Position switches tell a controller where a sliding carriage is. Each needs a small holder on the stainless steel bed beside the slide.

Requirements:
- The switch is a barrel with an M12 x 1 thread, weighs 40 g and stands upright. Its axis is 30 mm out from the bed's side face, which is 26 mm high.
- Its tip must be set to 2 mm under the passing carriage and stay there. A lock nut, 17 mm across flats, comes with it.
- The carriage starts and stops hard every few seconds, in floury air.
- The holder stays on the bed for good.
- Three to a machine, 180 a year.

A 40 g switch puts hardly any load on its holder, so this can be a flat piece with one hole. It is laser-cut from 3 mm stainless 304, the same metal as the bed, so its straight end can be welded to the bed's side.

The tab is 30 mm wide and 45 mm long. The hole's centre is 30 mm from the welded end, which puts the switch where it belongs, and 15 mm from the free end and both sides. That leaves 9 mm of metal round the thread and a full seat for the nut.

The hole is tapped M12 x 1, not left plain. The switch is screwed up or down until its tip has the 2 mm gap, and the one nut then locks it against the tab. The two free corners are rounded by 5 mm.

The part in build123d (millimetres):

```python
"""Switch tab."""

from functools import cache
from build123d import *

TAB = (30, 45, 3)
BASE = (Align.CENTER, Align.CENTER, Align.MIN)
ADD, CUT = Mode.ADD, Mode.SUBTRACT
Z = Vector(0, 0, 1)


def outline(points):
    """A polygon; a corner with a third number is rounded by it."""
    with BuildSketch() as sketch:
        Polygon(*[p[:2] for p in points], align=None)
        for p in points:
            if len(p) > 2:
                fillet(sketch.vertices().sort_by_distance((p[0], p[1], 0))[0], p[2])
    return sketch.sketch


def prism(plane, points, depth, mode=ADD):
    extrude(plane * outline(points), amount=depth, dir=plane.z_dir, mode=mode)


def rods(points, way, d, length, mode=ADD):
    with Locations(*[Plane(p, z_dir=way).location for p in points]):
        Cylinder(d / 2, length, align=BASE, mode=mode)


def holes(points, way, d, depth):
    rods(points, way, d, depth, CUT)


def sensor_tab(w, length, t, d):
    with BuildPart() as tab:
        prism(Plane.XY, [(-w / 2, 0), (w / 2, 0), (w / 2, length, 5), (-w / 2, length, 5)], t)
        holes([(0, length - w / 2, 0)], Z, d, t)
    return tab.part


@cache
def make_switch_tab():
    return sensor_tab(*TAB, 12)


result = make_switch_tab()
```
